- Front end of a 400 W servo motor: carries the front shaft bearing and bolts the motor to a machine.
- Datum: mounting face, z = 0, rearward positive.
- Machine: 60 mm square pad, four M5 bolts on a 70 mm circle at the corners, register for a 50 h7 pilot 3 mm high.
- Bearing: 35 mm outside, from −0.3 to 10.7, free to slide; 316 N radial.
- Front cover: 47 mm disc lying on z = 0, three M2 screws on a 42.5 mm circle, one at the top, 4.4 mm of thread each.
- Housing behind: face at 9.5, bore 54 H7 and 3.5 deep, O-ring 52 × 1, cross-shaped outline 60 over the flats with lobes 39 wide.
- Four M3 bolts at (−15, 25.8) and its quarter turns, entering 5 mm from z = 9.5.
- Potted winding, 49.5 mm across, begins at 11.5.
- 105 °C; 30,000 a year.

Pilot, bearing seat and rear spigot must share one axis, but most of the shape is free, so I die-cast it in A380 and turn only the fits and faces. The plate is 6 mm thick. The pilot is a ring, bored 47.6 so that the cover sits inside it.

The bearing needs a full-length seat, so a boss runs back to z = 11, half a millimetre short of the winding. Solid metal round that boss would be slow to cool in the die. I core a ring pocket there down to a floor of 2.5 mm. The M2 threads are 5 mm deep and would break through that floor, so a 6 mm rib stands behind each.

The rear spigot is 53.97 across and 3 long, and cored to about 50.5 inside to pass round the winding. Its groove is 52.4 across, which leaves 0.8 for the 1 mm cord. The M3 threads are 5.8 deep, so the bolts clamp before they bottom.

The part in CadQuery (millimetres):

```python
"""Front flange."""

import math
import cadquery as cq

FLANGE, FLANGE_R, FLANGE_T, FLANGE_EDGE_R, FLANGE_PARTING = 60, 5, 6, 1, 1
MOUNT_PCD, MOUNT_HOLE, MOUNT_CHAMFER = 70, 5.5, 0.2  # the common 60 mm servo flange: M5 bolts on a 70 circle
PILOT_D, PILOT_H, RECESS_D = 50, 3, 47.6  # that flange's pilot, 50 h7
LOBE_W, NECK_R, CORNER_R = 39, 2.5, 5
FRAME_AT = 9.5
STOCK = 0.5
DRAFT = 1.5
CORE_DRAFT = 3
CAST_R = 1.5
FLOOR_R = 0.8
EDGE = 0.3
PITCH = {2: 0.4, 2.5: 0.45, 3: 0.5}
DRILL_POINT = 140
SPIGOT_D = 53.97
SPIGOT_L = 3
SPIGOT_ID = 50.6
GROOVE_D, GROOVE_W, GROOVE_FROM = 52.4, 1.4, 0.6
BOLT_X = 15
BOLT_Y = 25.8
BOLT_THREAD = 5.8
FLANGE_BOSS_L, FLANGE_WAIST_AT, FLANGE_POCKET, FLANGE_POCKET_FLOOR, FLANGE_RIB = 11, 5.5, (40.4, 49.8), 2.5, 6
CORE_PIN = 3.6
TAP_LEAD = 2.6
COVER_PCD = 42.5
COVER_THREAD = 5
FRONT_BEARING = (15, 35, 11, 21.4)


def polar(r, angle):
    return r * math.cos(math.radians(angle)), r * math.sin(math.radians(angle))


def circle_of(pcd, count, start):
    return [polar(pcd / 2, start + 360 * k / count) for k in range(count)]


def pinwheel(x, y):
    return [(x, y), (-y, x), (-x, -y), (y, -x)]


def lean(height, angle):
    return height * math.tan(math.radians(angle))


MOUNT_HOLES = circle_of(MOUNT_PCD, 4, 45)
BOLTS, CAP_SCREWS = pinwheel(-BOLT_X, BOLT_Y), pinwheel(BOLT_X, BOLT_Y)
COVER_SCREWS = circle_of(COVER_PCD, 3, 90)


def turned(points):
    """The solid that a (radius, z) outline sweeps about Z; a third number rounds that corner."""
    outline = cq.Wire.makePolygon([cq.Vector(point[0], 0, point[1]) for point in points], close=True)
    for r, z, radius in (point for point in points if len(point) == 3):
        corner = min(outline.Vertices(), key=lambda v: (v.Center() - cq.Vector(r, 0, z)).Length)
        outline = outline.fillet2D(radius, [corner])
    return cq.Workplane("XZ").add(outline).toPending().revolve(360, (0, 0, 0), (0, 1, 0))


def drafted(outline, start, end, angle):
    """A prism along Z from start to end, with walls that lean in by the draft angle; outline(inset) gives its section."""
    near = outline(0).translate(cq.Vector(0, 0, start))
    far = outline(lean(abs(end - start), angle)).translate(cq.Vector(0, 0, end))
    return cq.Workplane(obj=cq.Solid.makeLoft([near, far], True))


def cut_at(body, tool, places, z=0):
    """Cuts the tool from the body at each (x, y) place."""
    for x, y in places:
        body = body.cut(tool.translate((x, y, z)))
    return body


def drilled_depth(d, thread):
    """Depth of the tap drill's full diameter under a blind thread."""
    return thread + 2 * PITCH[d]


def point_length(d):
    return lean(d / 2, 90 - DRILL_POINT / 2)


def tapped(d, thread):
    """A blind tapped hole that goes down from z = 0."""
    core, depth = d - PITCH[d], drilled_depth(d, thread)
    return turned([(0, 0), (d / 2, 0), (d / 2, -thread), (core / 2, -thread), (core / 2, -depth), (0, -depth - point_length(core))])


def flange_outline(inset):
    """The square section with rounded corners."""
    side = FLANGE - 2 * inset
    outline = cq.Workplane("XY").rect(side, side).val()
    return outline.fillet2D(FLANGE_R - inset, outline.Vertices())


def body_outline(inset):
    """The cross-shaped section; its corner recesses clear the mounting bolts."""
    a, b = FLANGE / 2 - inset, LOBE_W / 2 - inset
    quarters = zip(pinwheel(a, b), pinwheel(b, b), pinwheel(b, a))
    outline = cq.Wire.makePolygon([cq.Vector(x, y, 0) for quarter in quarters for x, y in quarter], close=True)
    corners = sorted(outline.Vertices(), key=lambda v: v.Center().Length)[:4]
    outline = outline.fillet2D(CORNER_R + inset, corners)
    ends = sorted(outline.Vertices(), key=lambda v: v.Center().Length)[-8:]
    return outline.fillet2D(NECK_R - inset, ends)


def pocket_outline(inset):
    """The section of the pocket between the ribs at -30 and 90 degrees."""
    inner, outer = FLANGE_POCKET[0] / 2 + inset, FLANGE_POCKET[1] / 2 - inset
    rib, middle = FLANGE_RIB / 2 + inset, 30
    inner_half = 60 - math.degrees(math.asin(rib / inner))
    outer_half = 60 - math.degrees(math.asin(rib / outer))
    outline = (
        cq.Workplane("XY")
        .moveTo(*polar(outer, middle - outer_half))
        .threePointArc(polar(outer, middle), polar(outer, middle + outer_half))
        .lineTo(*polar(inner, middle + inner_half))
        .threePointArc(polar(inner, middle), polar(inner, middle - inner_half))
        .close()
        .val()
    )
    return outline.fillet2D(CAST_R - inset, outline.Vertices())


def cast_boss(d, face, length):
    """A round boss with its stock, draft and root radius, on the cast face at z = face."""
    r, way = d / 2 + STOCK, math.copysign(1, length)
    return turned([(0, face - way), (r + 2 * STOCK, face - way), (r + 2 * STOCK, face), (r, face, STOCK), (r - lean(abs(length), DRAFT), face + length), (0, face + length)])


def spigot_cut(face, way, inner=SPIGOT_ID / 2):
    """What the lathe takes off round an O-ring spigot that stands on the face at z = face."""
    r, g, far = SPIGOT_D / 2, GROOVE_D / 2, FLANGE
    outline = [(far, 0), (r, 0), (r, GROOVE_FROM), (g, GROOVE_FROM), (g, GROOVE_FROM + GROOVE_W), (r, GROOVE_FROM + GROOVE_W),
               (r, SPIGOT_L - EDGE), (r - EDGE, SPIGOT_L), (inner - 1, SPIGOT_L), (inner - 1, SPIGOT_L + 2), (far, SPIGOT_L + 2)]
    return turned([(x, face + way * z) for x, z in outline])


def flange_casting():
    top = FRAME_AT + SPIGOT_L + STOCK
    cast_face = FRAME_AT + STOCK
    casting = (
        drafted(flange_outline, FLANGE_PARTING, FLANGE_T, DRAFT)
        .faces(">Z").edges().fillet(FLANGE_EDGE_R)
        .union(drafted(flange_outline, FLANGE_PARTING, -STOCK, DRAFT))
        .union(drafted(body_outline, FLANGE_PARTING, cast_face, DRAFT))
        .union(cast_boss(SPIGOT_D, cast_face, SPIGOT_L))
        .union(cast_boss(PILOT_D, -STOCK, -PILOT_H))
    )
    recess, seat, inner = RECESS_D / 2 - STOCK, FRONT_BEARING[1] / 2 - STOCK / 2, SPIGOT_ID / 2
    casting = casting.cut(
        turned([(0, -PILOT_H - STOCK), (recess + lean(PILOT_H, CORE_DRAFT), -PILOT_H - STOCK), (recess, -STOCK, FLOOR_R), (seat, -STOCK),
                (seat - lean(FLANGE_WAIST_AT + STOCK, CORE_DRAFT), FLANGE_WAIST_AT), (seat, FLANGE_BOSS_L), (inner - lean(top - FLANGE_BOSS_L, CORE_DRAFT), FLANGE_BOSS_L),
                (inner, top), (0, top)])
    )

    # cored between the ribs that take the cover screws
    pocket = drafted(pocket_outline, FLANGE_BOSS_L, FLANGE_POCKET_FLOOR, CORE_DRAFT).faces("<Z").edges().fillet(FLOOR_R)
    for angle in (0, 120, 240):
        casting = casting.cut(pocket.rotate((0, 0, 0), (0, 0, 1), angle))

    # the corners without a bolt are cored too
    r, depth = CORE_PIN / 2, FRAME_AT - FLANGE_POCKET_FLOOR
    core = turned([(0, 0), (r, 0), (r - lean(depth, CORE_DRAFT), -depth, FLOOR_R), (0, -depth)])
    casting = cut_at(casting, core, CAP_SCREWS, cast_face)

    # leads for the tap drill
    r = TAP_LEAD / 2
    lead = turned([(0, 0), (r, 0), (r - lean(BOLT_THREAD, CORE_DRAFT), -BOLT_THREAD), (0, -BOLT_THREAD)])
    return cut_at(casting, lead, BOLTS, cast_face)


pilot, recess, seat, front = PILOT_D / 2, RECESS_D / 2, FRONT_BEARING[1] / 2, -PILOT_H - 2
flange = (
    flange_casting()
    .cut(turned([(FLANGE, 0), (pilot, 0), (pilot, EDGE - PILOT_H), (pilot - EDGE, -PILOT_H), (recess, -PILOT_H), (recess, 0), (seat + EDGE, 0), (seat, EDGE),
                 (seat, FLANGE_BOSS_L + STOCK), (0, FLANGE_BOSS_L + STOCK), (0, front), (FLANGE, front)]))
    .cut(spigot_cut(FRAME_AT, 1))
)
hole = MOUNT_HOLE / 2
mount = turned([(0, 0), (hole + MOUNT_CHAMFER, 0), (hole, MOUNT_CHAMFER), (hole, FLANGE_T + 1), (0, FLANGE_T + 1)])
flange = cut_at(flange, mount, MOUNT_HOLES)
flange = cut_at(flange, tapped(2, COVER_THREAD).rotate((0, 0, 0), (1, 0, 0), 180), COVER_SCREWS)
flange = cut_at(flange, tapped(3, BOLT_THREAD), BOLTS, FRAME_AT)

result = flange
```
